A plate magazine has a sheet-metal door, 478 mm high, that turns on two 3 x 20 mm dowel pins. Its weight rests on a washer round the lower pin. Your part holds the upper pin and must come off so that the door can be lifted away.

Measure x toward the door and y sideways from the magazine's middle. The pin's axis is at (46.3, 68.5), and the lower 10 mm of the pin must stand free for the door's curl. The door ends 0.5 mm below your part. The magazine's side wall lies at y = 69 to 72 and ends at x = 42.8. It has two countersunk M3 holes at x = 35, 5 and 15 mm above your underside, for screws 6 mm long. Plates slide past at y = 64.6, a guide rib ends at x = 27, and the next magazine starts at y = 73. A 20 N push at half the door's height puts 10 N on this pin. It is wiped with ethanol. Make 600 a year.

The pin has to sit in front of the wall's end while the screws come through the wall, so the block is stepped. A tongue 4 mm thick lies inside the wall, and a head 7 mm deep stands in front of it, flush with the wall's outside at y = 72. That leaves 1 mm to the next magazine.

The tongue's inner face is at y = 65, 0.4 mm behind the line of the plates. The screws pass 3 mm of wall and hold in 3 mm of thread, so they end 1 mm before that face. There are two, 10 mm apart, so the block can't turn.

The pin's hole is reamed to 2.98 mm for a press fit and goes through all 20 mm of height, so the pin can be punched out from above. About 2 mm of metal remains toward the front and both sides, plenty for 10 N.

At 600 a year the block is milled from 6061-T6 without a tool of its own, then tumbled and anodised against ethanol.

The model, in OpenSCAD:

```openscad
// Door knuckle.

$fn = 96;

GUIDE = [86.9, 129.2];  // for the SBS plate, between a magazine's ribs and door
MAG_SIDE = 72;
MAG_WALL = 3;
DOOR_PIN = [3, 20];
PIN_GRIP = 0.02;  // holes for dowel pins are reamed so much under size
DOOR_T = 1.2;
CURL_R = 1.65;
PIVOT = [GUIDE[0] / 2 + DOOR_T + CURL_R, 68.5];
KNUCKLE_H = 20;
KNUCKLE_X = 35;
KNUCKLE_STEP = 43;
KNUCKLE_PITCH = 10;
SCREW_D = 3;
CORNER_R = 2;
eps = 0.01;

inner = GUIDE[1] / 2 + 0.4;
wall = MAG_SIDE - MAG_WALL;
front = PIVOT[0] + 3.5;

module plan() {
    // flange against the wall
    translate([KNUCKLE_X - 6, inner])
        square([front - CORNER_R - (KNUCKLE_X - 6), wall - inner]);

    // block around the pin, rounded at the front
    hull() {
        translate([KNUCKLE_STEP, inner])
            square([CORNER_R, MAG_SIDE - inner]);
        for (y = [inner + CORNER_R, MAG_SIDE - CORNER_R])
            translate([front - CORNER_R, y])
                circle(r = CORNER_R);
    }
}

module knuckle_screws() {
    for (k = [-1, 1])
        translate([KNUCKLE_X, MAG_SIDE, KNUCKLE_H / 2 + k * KNUCKLE_PITCH / 2])
            rotate([90, 0, 0])
                cylinder(d = SCREW_D, h = MAG_SIDE - inner + eps);
}

module knuckle() {
    difference() {
        linear_extrude(KNUCKLE_H)
            plan();
        translate([PIVOT[0], PIVOT[1], -eps])
            cylinder(d = DOOR_PIN[0] - PIN_GRIP, h = KNUCKLE_H + 2 * eps);
        knuckle_screws();
    }
}

knuckle();
```
